The last bone of a prosthetic thumb, 10 a year, hinges on a 2 mm pin through a 9 mm wide bone end. Origin at that pin, x along the thumb, z toward the palm side, in mm. A 9 wide link pushes on a second 2 mm pin at (−4.6, −6.6); this piece holds both pins fast, each by a 2.2 knurl, 1.5 long, at one end. Stops on the bone meet its rear flank, a line touching a 3.6 radius round the first pin and 2.7 round the second, between 4.5 and 7 from the middle. A torsion spring 4.7 wide sits on the joint; its free leg, 10 long, presses at z = −2.75 and must be lifted 7 during assembly. A cover 15 wide inside slides on along an axis tilted 57° toward the palm, with a seat 11.5 behind it and a screw 9 along it. The pad, 17 along that axis, may be knocked with 20 N.

At the joint this piece must straddle the bone and the link; further on it must fill a cover. So it is a pair of cheeks that grow out of a solid core.

The cheeks are 2.3 mm thick and 14 mm wide overall, with 0.2 mm to the bone on each side. They wrap both pins, and their rear flank is the stop. The knock gives 20 × 17 = 340 N·mm at the joint. Two cheeks at least 7.2 mm deep, less the pin's hole, take that at about 9 MPa.

The core is 9.6 mm wide and tilted 57° with the cover. Its flat back is the seat, with a pilot hole for the screw. A web between the cheeks carries the spring's free leg, and a 5 mm slot above it gives the leg room while the piece is lifted 7 mm into place.

It is ABS, filament printed with the running faces upright. Both pin holes are drilled 2.0 mm to grip.

CAD program (OpenSCAD, mm):

```openscad
// Thumb tip. The origin is the thumb's base joint, 39.5 behind the pin on which this piece hinges.

$fn = 96;
eps = 0.01;

TIGHT = 2;
PILOT = 1.6;
LEAD_IN = 0.3;
PLAY = 0.2;  // between printed faces that slide
SLOT = 2.5;  // half the width of the spring's slot
OUTER = [4.7, 7];  // inner and outer face of a cheek, from the middle plane
HUB = 4.5;
SMALL_HUB = 3.6;

function polar(radius, degrees, centre = [0, 0]) = centre + radius * [cos(degrees), sin(degrees)];

SPRING_WIRE = 0.5;
SPRING_R = 2.5;
SPRING_LEG = 10;
WIND_UP = 7;  // the next phalanx is lifted this far into place, and its web winds the spring
SPRING_SEAT = -SPRING_R - SPRING_WIRE / 2;
THUMB_JOINT = [39.5, 0];
THUMB_LUG_PIN = polar(8, -125, THUMB_JOINT);  // the link has a short lever here, so a pinch holds the tip on its stop
THUMB_LUG_EYE = 2.5;
THUMB_CORE = [[1, -11.5, 0], [15, -11.5, 0], [20, -5.5, 4], [10.2, -1.9, 2.6]];
THUMB_WEB = [[44.5, -7.7], [47, -7.7]];
THUMB_CHEEK = [for (e = [[9.7, -65, 1.5], [11.5, 31, 2.8], [3.3, 35, 0]])
    concat(polar(e[0], e[1], THUMB_JOINT), [e[2]])];
THUMB_TIP_SCREW = [9, -14.5];

module thumb_tip_frame() {
    translate([THUMB_JOINT[0], 0, THUMB_JOINT[1]]) rotate([0, -57, 0]) children();
}

// A flat shape stretched round circles [x, y, radius]; radius 0 is a corner.
module outline(eyes) {
    hull() {
        polygon([for (e = eyes) [e[0], e[1]]]);
        for (e = eyes)
            if (e[2] > 0) translate([e[0], e[1]]) circle(e[2]);
    }
}

// A side view (x, z), extruded to a half width on both sides of the middle plane.
module across(half) {
    rotate([90, 0, 0]) linear_extrude(2 * half, center = true) children();
}

// The same side view on both sides of the middle plane.
module cheeks(span) {
    for (side = [0, 1])
        mirror([0, side, 0])
            translate([0, -span[0], 0]) rotate([90, 0, 0])
                linear_extrude(span[1] - span[0]) children();
}

// A hole across, with a lead-in at both mouths.
module pin_hole(spot, d, half) {
    translate([spot[0], 0, spot[1]]) {
        rotate([90, 0, 0]) cylinder(h = 2 * half + 2, d = d, center = true);
        for (side = [0, 1])
            mirror([0, side, 0])
                translate([0, -half - eps, 0]) rotate([-90, 0, 0])
                    cylinder(h = 2 * LEAD_IN + eps, r1 = d / 2 + LEAD_IN + eps, r2 = d / 2 - LEAD_IN);
    }
}

// The pilot hole for a screw of this length whose head bears at the origin.
module pilot(length, beyond_tip = 0.6) {
    translate([0, 0, -length - beyond_tip]) cylinder(h = length + beyond_tip, d = PILOT);
}

// A screw that enters a digit from its back.
module from_back(spot) {
    translate([spot[0], 0, spot[1]]) rotate([180, 0, 0]) children();
}

// The web that takes the spring's front leg.
module spring_web(joint, rest) {
    across(OUTER[0] + PLAY)
        polygon(concat(
            [[joint[0] + HUB - 1, SPRING_SEAT]],
            rest,
            [[joint[0] + SPRING_LEG + 1.5, SPRING_SEAT]]
        ));
}

leg_room = [
    [0, SPRING_SEAT],
    [SPRING_LEG + 1, SPRING_SEAT],
    [SPRING_LEG + 1, SPRING_SEAT + 1.5],
    [3, WIND_UP],
    [0, WIND_UP]
];

difference() {
    union() {
        difference() {
            union() {
                difference() {
                    thumb_tip_frame() across(OUTER[0] + PLAY / 2) outline(THUMB_CORE);
                    across(SLOT) translate(THUMB_JOINT) polygon(leg_room);
                }
                spring_web(THUMB_JOINT, THUMB_WEB);
            }
            across(OUTER[0]) translate(THUMB_JOINT) circle(HUB + LEAD_IN);
        }
        cheeks(OUTER) {
            outline([
                concat(THUMB_JOINT, [SMALL_HUB]),
                concat(THUMB_LUG_PIN, [THUMB_LUG_EYE + PLAY]),
                THUMB_CHEEK[0]
            ]);
            outline(THUMB_CHEEK);
        }
    }
    thumb_tip_frame() from_back(THUMB_TIP_SCREW) pilot(8);
    for (spot = [THUMB_JOINT, THUMB_LUG_PIN])
        pin_hole(spot, TIGHT, OUTER[1]);
}
```
